Inside our serving figure, one cross member joins the two arms to the body frame. Both arms reach forward and hold a loaded tray. With a guest leaning on a corner of the tray, one arm can put 106 N m of twist about the member's long axis into its end, plus 250 N downward.

From the member's centre: the arms' 8 mm end plates have their outer faces at x = ±195. Below, it stands on a frame plate 130 mm wide, whose top is 15 mm down. Above, a 28 mm round neck tube stands at the centre, its foot 15 mm up; a cable with its plug must pass straight through, 20 mm clear. At x = ±110, two 12 mm round spacers run to the rear and hold the back shell; each takes an M5 screw from the front. 150 a year.

Twist governs, so the section has to be closed. A 30 by 30 by 2 square tube sees 106,000 / (2 × 28² × 2) = 34 MPa of shear. An open channel of the same wall would see over 800 and yield. Bending adds little: 250 N at 140 mm from the frame plate's edge is 35 N m, or about 19 MPa.

I saw it from S235 tube to 374 mm, which leaves room for both end plates, and drill it in a jig. Steel welds directly to the plates and the neck tube, and it is powder coated with them.

A 20 mm hole runs down through the middle for the cable. At ±110 the rear wall has 12.2 mm holes and the front wall 5.5. The spacers pass through the rear wall and seat against the inside of the front one, so their screws don't squeeze the tube.

The model, in OpenSCAD:

```openscad
// Shoulder bar.

$fn = 96;

M8_PLATE = 8;
M5_CLEAR = 5.5;  // clearance hole, ISO 273 medium
BACK_SCREW_X = 110;
NECK_BORE = 20;
CORE = 20;
TUBE_CORNER = 3;
CORE_X = 205;
BAR = 30;
BAR_WALL = 2;
BAR_HALF = CORE_X - CORE / 2 - M8_PLATE;
BACK_SPACER_D = 12;

module rounded_square(size, r) {
    offset(r = r) square(size - 2 * r, center = true);
}

module square_tube(size, wall) {
    difference() {
        rounded_square(size, TUBE_CORNER);
        rounded_square(size - 2 * wall, TUBE_CORNER - wall);
    }
}

module spacer_holes() {
    // screw hole in the front wall, spacer hole in the back wall
    rotate([90, 0, 0]) cylinder(d = M5_CLEAR, h = BAR);
    rotate([-90, 0, 0]) cylinder(d = BACK_SPACER_D + 0.2, h = BAR);
}

difference() {
    rotate([90, 0, 90])
        linear_extrude(2 * BAR_HALF, center = true)
            square_tube(BAR, BAR_WALL);

    cylinder(d = NECK_BORE, h = 2 * BAR, center = true);

    for (s = [1, -1])
        translate([s * BACK_SCREW_X, 0, 0]) spacer_holes();
}
```
